- Sits on the gearmotor that sets a mower's cutting height, and turns the lifting screw's gear.
- Gear: acetal, 44 teeth, module 1, pressure angle 20°, 8 mm wide, 32 mm from the axis of the motor's shaft. Its teeth are thinned by 0.15 mm; the pair needs 0.3 mm of backlash, since plastic swells and the motor's seat varies.
- Motor shaft: 6 mm, with a flat that leaves 5.5 mm. The flat covers the last 8 mm, level with the gear.
- Torque 0.18 N m, 0.22 N m at a stop; 200 rpm, for some 20 seconds at a time.
- Closed, dry space with no service.
- 20,000 a year.

Centre distance and module leave 64 - 44 = 20 teeth. The face is 8 mm wide, like the gear and the shaft's flat.

At a stop the teeth carry 0.22 / 0.010 = 22 N. Thinned and without a fillet, they are 1.5 mm thick at the root, and a load at the tip acts some 2.1 mm above it. That bends them at about 6 × 22 × 2.1 / (8 × 1.5²) = 15 MPa. But the corners at the root are drawn sharp, which multiplies that stress locally and starts cracks in nylon. They must get a radius of 0.3 mm, which stays clear of the gear's tips; the peak is then about 1.3 × 15 = 20 MPa, which is little for PA6. Nylon also runs well dry against an acetal gear, better than acetal on itself.

The teeth are thinned by 0.15 mm, the pinion's half of the backlash. The bore is D-shaped, 6.1 mm with 5.6 mm across the flat, so the flat carries the torque and adhesive only has to keep the pinion from creeping off.

A ring-shaped pocket from one face leaves walls of about 2 mm at hub, rim and web. They cool evenly, which helps the teeth to stay round. All teeth lie in one half of the mould.

The model, in build123d:

```python
"""Pinion."""

import math
from build123d import *

CUT = Mode.SUBTRACT
MODULE = 1
PINION_TEETH = 20
GEAR_W = 8
BACKLASH = 0.3


def polar(r, degrees, at=(0, 0)):
    return at[0] + r * math.cos(math.radians(degrees)), at[1] + r * math.sin(math.radians(degrees))


def polygon(points, plane=Plane.XY):
    return Face(Wire.make_polygon([plane.from_local_coords(tuple(p)) for p in points]))


def profile(*points):
    """A half section of (radius, z) points, to be revolved about z."""
    return polygon(points, Plane.XZ)


def rounded(w, l, r, z=0):
    """A rectangle at height z with round corners; r may be (front, rear)."""
    face = polygon([(-w / 2, -l / 2), (w / 2, -l / 2), (w / 2, l / 2), (-w / 2, l / 2)], Plane.XY.offset(z))
    for side, radius in zip((-1, 1), r if isinstance(r, tuple) else (r, r)):
        if radius:
            face = face.fillet_2d(radius, [v for v in face.vertices() if abs(abs(v.X) - w / 2) < 1e-6 and abs(v.Y - side * l / 2) < 1e-6])
    return face


def flatted(d, across_flats, z=0, both=True):
    """A round section with one flat or two, toward x."""
    shift = 0 if both else across_flats - d / 2 - d
    return (Face(Wire.make_circle(d / 2, Plane.XY.offset(z))) & rounded(across_flats if both else 2 * d, 2 * d, 0, z).translate((shift, 0, 0))).faces()[0]


def teeth(count):
    """Involute teeth at 20 degrees, the first one on +x."""
    pitch = MODULE * count / 2
    base, root, tip = pitch * math.cos(math.radians(20)), pitch - 1.25 * MODULE, pitch + MODULE
    involute = lambda r: math.degrees(math.tan(a := math.acos(min(base / r, 1))) - a)
    half = lambda r: 90 / count - math.degrees(BACKLASH / 4 / pitch) + involute(pitch) - involute(r)
    radii = [root + (tip - root) * k / 4 for k in range(5)]
    edges = []
    for k in range(count):
        at = lambda r, side, step=0: polar(r, (k + step) * 360 / count + side * half(r))
        edges += [Edge.make_spline([Vector(at(r, -1)) for r in radii]), Edge.make_line(at(tip, -1), at(tip, 1)), Edge.make_spline([Vector(at(r, 1)) for r in radii[::-1]]), Edge.make_line(at(root, 1), at(root, -1, 1))]
    return Face(Wire(edges))


with BuildPart() as pinion:
    extrude(teeth(PINION_TEETH), GEAR_W, dir=(0, 0, 1))
    revolve(profile((5, 2), (6.6, 2), (6.8, GEAR_W), (4.8, GEAR_W)), mode=CUT)
    extrude(flatted(6.1, 5.6, both=False), GEAR_W, dir=(0, 0, 1), mode=CUT)

result = pinion.part
```
